Users of a small radio-controlled outdoor robot reach its battery plug and payload through the roof. This part closes that opening.

Requirements, from the centre of the opening:
- Opening 160 x 98 mm in a flat metal roof.
- Four M5 threads in the roof, at 166 x 104 mm; screw heads are 8.5 mm across.
- Other screw heads on the roof begin 92 mm to either side. The roof's flat is 130 mm long.
- The receiver's aerial ends just below, so 2.4 GHz must pass.
- The power lamp inside must be visible.
- A hand may lean on the middle with 100 N.
- Sun, dust and light spray; no tight seal is asked.
- 500 a year.

Radio and lamplight both have to pass, which rules out metal. Polycarbonate is clear and tough enough for knocks. The plain grade misses the need for sun, though: outdoors it yellows and turns brittle. So the sheet is a grade with UV protection on both faces, as the plate fits either way up. A flat plate routed from sheet needs no mould, and 500 a year would hardly repay one.

The plate is 176 × 114 mm, so it overlaps the opening by 8 mm all round and stays clear of the neighbouring screw heads. Its corners have a 4 mm radius. Each screw centre is 5 mm from the edges, which keeps the 8.5 mm head wholly on the plate. The holes are 5.5 mm, to let the plastic move a little round the M5 screws.

Thickness follows from the hand load. Taken as a strip 160 mm wide across the 98 mm opening, 5 mm sheet bends 100 × 98³/(48 × 2,300 × 1,667) = 0.5 mm. A 3 mm sheet would bend more than 2 mm under the same hand.

The model, in CadQuery:

```python
"""Hatch."""

import cadquery as cq

M5_CLEAR = 5.5
CLEAR_T = 5  # polycarbonate sheet, UV-protected on both faces
HATCH_W, HATCH_L, HATCH_R = 176, 114, 4
HATCH_PITCH = 166, 104

hatch = (
    cq.Workplane("XY")
    .rect(HATCH_W, HATCH_L)
    .extrude(CLEAR_T)
    .edges("|Z")
    .fillet(HATCH_R)
    .cut(
        cq.Workplane("XY")
        .rarray(*HATCH_PITCH, 2, 2)
        .circle(M5_CLEAR / 2)
        .extrude(CLEAR_T)
    )
)

result = hatch
```
